- Keeps hands away from a chain sprocket, reached from between the upper and lower runs of its chain.
- Datum: the shaft's axis at the inner face of a conveyor's side plate. Depth runs inward from that face, x outward along the conveyor.
- Sprocket: 350 mm across its teeth, 12 mm thick, centred at depth 30. Its hub, 70 mm across, goes on inward to depth 76.
- Chain: at depths 10 to 50. Its inner face runs 156 mm above and below the axis, and bends round the shaft on the outer side.
- The side plate reaches to x = −200.
- At the conveyor's idle end the shaft can move 10 mm inward and 68 mm outward, to tension the chain; at the drive end it is fixed.
- Wet area with peel and juice.
- 60 a year.

The sprocket needs a wall on its inner side and one behind it; the side plate closes the outside, and the chain itself the top and bottom. So this is a main wall, an end wall and a foot of 3 mm stainless 304, laser-cut and folded twice, then screwed to the side plate.

The main wall lies at depth 44, 6.5 mm clear of the sprocket. It is 302 mm high, which leaves 5 mm to the chain above and below. The end wall at x = −192 returns to the side plate.

The hub must pass through and follow the take-up. An 80 mm wide slot gives it 5 mm all round; it is open toward the outer end and long enough for the 10 mm of inward travel. At that outer edge the corners are tapered by 8.5 mm over 50 mm, because there the chain already curves inward.

A shroud welded in place doesn't guard the idle end once the chain has stretched. The chain runs onto the sprocket level with the shaft; with the shaft 68 mm outward, that is 38 mm past a fixed wall's outer edge at x = 30, and a hand can reach it. So the idle end's shroud moves with the shaft. Its end wall has a foot 25 mm wide and 240 mm high, folded toward the sprocket, with two M6 weld nuts at x = −178, 50 mm above and below the axis. M6 x 16 screws with washers hold it from outside. Above and below the foot, the end wall stops 7 mm short of the plate, clear of the bend and of screw tips in the plate. Whenever the chain is tensioned, the shroud is moved out with the shaft.

The side plate's designer is asked for two slots at the idle end, 6.6 mm wide, that let the screws travel 68 mm, from x = −178 to −110. At the drive end the same shroud needs only two 6.6 mm holes, at x = −178. Fingers don't reach the sprocket through these openings: for slots of 6 to 8 mm ISO 13857 asks for 20 mm, and the sprocket lies 24 mm behind the plate's inner face, and over 50 mm from the gap at the end wall.

Unlike a weld, the foot lets juice in behind it. The joint is flushed with its screws slack, at both ends, whenever the chain is tensioned.

The sheet's thickness follows from a push of 50 N at the main wall's free end. That bends 1.9 mm sheet by about 8 mm, onto the sprocket. With 3 mm sheet the main wall gives 1.3 mm and the end wall 0.8 mm; the foot, if only some 80 mm of its height round the two screws holds, adds 1.2 mm. That is about 3 mm in all, of the 6.5 mm to the sprocket.

CAD program (build123d, mm):

```python
"""Sprocket shroud."""

from math import pi, sin
from typing import NamedTuple
from build123d import *

CHAIN_TAKE_UP = (10, 68)
SPOOL_PITCH = 133
WRAP_PITCHES = 4
CHAIN_H = 28
LINKS_A_PITCH = 2
SPROCKET_HUB_D = 70
SHROUD_IN, SHROUD_OUT, SHROUD_DEPTH, SHROUD_GAP, SHROUD_T = 192, 30, 44, 5, 3  # boxes in a sprocket between the two runs of its chain
SHROUD_TAPER = (50, 8.5)  # its corners clear the chain's wrap
SHROUD_FOOT, SHROUD_FOOT_H, SHROUD_NOTCH = 25, 240, 7  # above and below its foot, the end wall is cut back clear of the bend
SHROUD_NUT_X, SHROUD_NUT_Z, SHROUD_HOLE = -178, 50, 6.6  # M6 weld nuts, on the foot's side toward the sprocket
GUARD_T = 1.52
GUARD_BEND = 2
TEETH = 2 * WRAP_PITCHES * LINKS_A_PITCH
SPROCKET_R = SPOOL_PITCH / LINKS_A_PITCH / (2 * sin(pi / TEETH))
TRACK = SPROCKET_R - CHAIN_H / 2  # the underside of the upper run
Z = Vector(0, 0, 1)


class Folded(NamedTuple):
    """Sheet that is bent at the corners of its middle line; these lie in xy, and its width along z."""
    corners: list
    width: float
    thickness: float = GUARD_T
    bend: float = GUARD_BEND

    @property
    def first_leg(self):
        """Its origin is the first corner, and x runs along the leg."""
        along = (Vector(self.corners[1]) - Vector(self.corners[0])).normalized()
        return Plane(Vector(self.corners[0]), x_dir=along, z_dir=Z.cross(along))


SHROUD = Folded([(SHROUD_OUT, SHROUD_DEPTH), (-SHROUD_IN, SHROUD_DEPTH), (-SHROUD_IN, SHROUD_T / 2), (SHROUD_FOOT - SHROUD_IN - SHROUD_T / 2, SHROUD_T / 2)],
                2 * round(TRACK - SHROUD_GAP), SHROUD_T, SHROUD_T)


def shroud_cuts():
    """Its two corners, and the slot in which the sprocket's hub follows the take-up."""
    (length, width), half = SHROUD_TAPER, SHROUD.width / 2
    with BuildSketch() as cuts:
        Polygon((0, half - width), (length, half), (0, half), align=None)
        mirror(about=Plane.XZ)
        SlotCenterToCenter(2 * (SHROUD_OUT + CHAIN_TAKE_UP[0]), SPROCKET_HUB_D + 2 * SHROUD_GAP)
    return cuts.sketch


shape = SHROUD
cuts = shroud_cuts()
depth = None

with BuildPart() as part:
    with BuildSketch():
        with BuildLine():
            FilletPolyline(*shape.corners, radius=shape.bend + shape.thickness / 2)
        trace(line_width=shape.thickness)
    extrude(amount=shape.width / 2, both=True)
    if cuts:
        extrude(shape.first_leg * cuts, depth or shape.thickness, both=True, mode=Mode.SUBTRACT)
    with Locations(*[(-SHROUD_IN, 0, s * shape.width / 2) for s in (-1, 1)]):  # above and below the foot
        Box(2 * SHROUD_FOOT, 2 * SHROUD_NOTCH, shape.width - SHROUD_FOOT_H, mode=Mode.SUBTRACT)
    with Locations(*[(SHROUD_NUT_X, 0, s * SHROUD_NUT_Z) for s in (-1, 1)]):  # under the weld nuts
        Cylinder(SHROUD_HOLE / 2, 4 * shape.thickness, rotation=(90, 0, 0), mode=Mode.SUBTRACT)

result = part.part
```
